Steel journals in our servo must not run or fret in its aluminium case, so each gets a lining. There are three identical places in a servo, which makes 9,000 linings a year.

Zero is the aluminium face round each seat. The seat is a blind hole, 3.50 mm across and 1.9 mm deep. The journal is hardened and ground to 1.992 mm and reaches to 1.8 mm depth; it should have about 0.01 mm of play. A gear's end face stops 0.15 mm outside the aluminium and must meet the lining, never the case, with 0.05 mm of end play.

Two of the journals turn at up to 940 rpm under up to 76 N. The third stands still under about 160 N. Everything is greased. The final bore can only be sized once the lining is in its seat, with a bottoming reamer that has a 0.3 mm lead.

Phosphor bronze suits a hard journal in grease. I turn it as a plain bush, 3.54 mm outside and knurled, so the 0.04 mm press holds it in the aluminium.

At 2 mm long it stands 0.1 mm out of the 1.9 mm seat. That rim is the thrust face, and it leaves the gear its 0.05 mm of end play.

Pressing closes the bore by more than the play we want, so the bore is reamed to 2 mm again in place. The seat is blind and the reamer's lead cannot cut to size at the bottom. A 0.3 mm countersink at the inner end gives it somewhere to run out. The mouth has a 0.15 mm chamfer for the journal, and the inner end another outside for pressing.

That leaves 1.55 mm of bearing length. The turning journals load it with at most 76 / (2 x 1.55) = 25 MPa.

CAD program (FreeCAD, mm):

```python
"""Pin insert: z = 0 is its thrust face, 0.1 mm outside the aluminium, and +Z points into the seat."""

import FreeCAD as App
import Part
from FreeCAD import Vector

LEAD_IN = 0.15
INSERT_PRESS = 0.04
PIN_BORE = 2
INSERT_D, INSERT_H, REAMER_RUN_OUT = 3.5, 2, 0.3


def circles_at(part, z, d):
    """The round edges of diameter d at height z."""
    return [e for e in part.Edges if isinstance(e.Curve, Part.Circle)
            and abs(e.Curve.Radius - d / 2) < 1e-4 and abs(e.Curve.Center.z - z) < 1e-4]


# The outside is knurled, and drawn plain
pin_insert = Part.makeCylinder((INSERT_D + INSERT_PRESS) / 2, INSERT_H)
pin_insert = pin_insert.cut(Part.makeCylinder(PIN_BORE / 2, INSERT_H + 2, Vector(0, 0, -1)))
pin_insert = pin_insert.makeChamfer(LEAD_IN, circles_at(pin_insert, INSERT_H, INSERT_D + INSERT_PRESS) + circles_at(pin_insert, 0, PIN_BORE))
# The bore is reamed in its blind seat, and the reamer's lead runs out in this countersink
pin_insert = pin_insert.makeChamfer(REAMER_RUN_OUT, circles_at(pin_insert, INSERT_H, PIN_BORE))

result = pin_insert
Part.show(result)
```
